This part dresses the display area on a battery module's steel front panel. Datum: centre of the display opening; x right, z up, mm.

1. The opening is 70.6 × 42.6. The display behind it is 70 × 42, and its outer 3 mm must be hidden.
2. A clear 70 × 42 pane lies in the opening and has nothing else to hold it.
3. Four key stems, 3.5 in diameter, stand at x 48.5, z 21, 9.5, −2 and −13.5. Their tips are 1.5 in front of the panel and travel 0.25.
4. Four flush metal heads, 4.2 across, at x −45 and 61, z ±25, should be covered.
5. A 10 × 2.5 slot in the panel at (61; −35.25) must not be covered by this part.
6. Below z −39 the space belongs to a push button.
7. 3,000 are needed a year, for indoor use.

The part only covers, frames and holds a light pane, so a thin sheet bonded to the panel is enough. Polycarbonate 0.5 mm thick, cut with a steel-rule die, leaves the key tips 1 mm proud, and still 0.75 mm when pressed.

The outline is 120 × 70 mm. It reaches 4.9 mm past the metal heads at each side and stops 2 mm above the button's space.

The window is 64 × 36 mm. That hides 3 mm of the display all round, and the same 3 mm border is the bonding face for the pane behind it.

The key holes are 6.5 mm, so a stem never rubs even if the sheet is stuck on slightly off, and 5 mm of material remains between them. At the lower right corner a 12.5 × 3.5 mm notch clears the panel's slot by 0.5 mm above and at its left end, and runs out through the sheet's right-hand edge. A notch only as wide as the slot, 10 mm, would have no room at its ends: a sheet stuck on slightly off to one side would cover part of the slot. Widened by 0.5 mm at both ends instead, it would leave a tongue only 1.5 mm wide beside it.

The part in build123d (millimetres):

```python
"""Overlay, seen from the front, with y up and its back at z = 0.

The origin is the middle of the outline; the centre of the display opening is at (-8, 2).
WINDOW_AT, KEYS and NOTCH_AT are measured from a point OVERLAY_Z below the origin.
"""

from build123d import *

OVERLAY, OVERLAY_Z, FILM = (120, 70), 115, 0.5
WINDOW = (64, 36)
WINDOW_AT = (-8, 117)
KEYS = [(40.5, 138 - k * 11.5) for k in range(4)]
KEY_HOLE = 6
NOTCH, NOTCH_AT = (10, 2.5), (53, 81.75)

with BuildPart() as overlay:
    with BuildSketch():
        RectangleRounded(*OVERLAY, 1.5)
        with Locations((0, -OVERLAY_Z)):
            with Locations(WINDOW_AT):
                RectangleRounded(*WINDOW, 2, mode=Mode.SUBTRACT)
            with Locations(KEYS):
                Circle(KEY_HOLE / 2 + 0.25, mode=Mode.SUBTRACT)
            # The notch clears the panel's slot by 0.5 above and at the left, and runs out through the corner
            with Locations((NOTCH_AT[0] - NOTCH[0] / 2 - 0.5, NOTCH_AT[1] + NOTCH[1] / 2 + 0.5)):
                Rectangle(2 * NOTCH[0], 2 * NOTCH[1], align=(Align.MIN, Align.MAX), mode=Mode.SUBTRACT)
    extrude(amount=FILM)

result = overlay.part
```
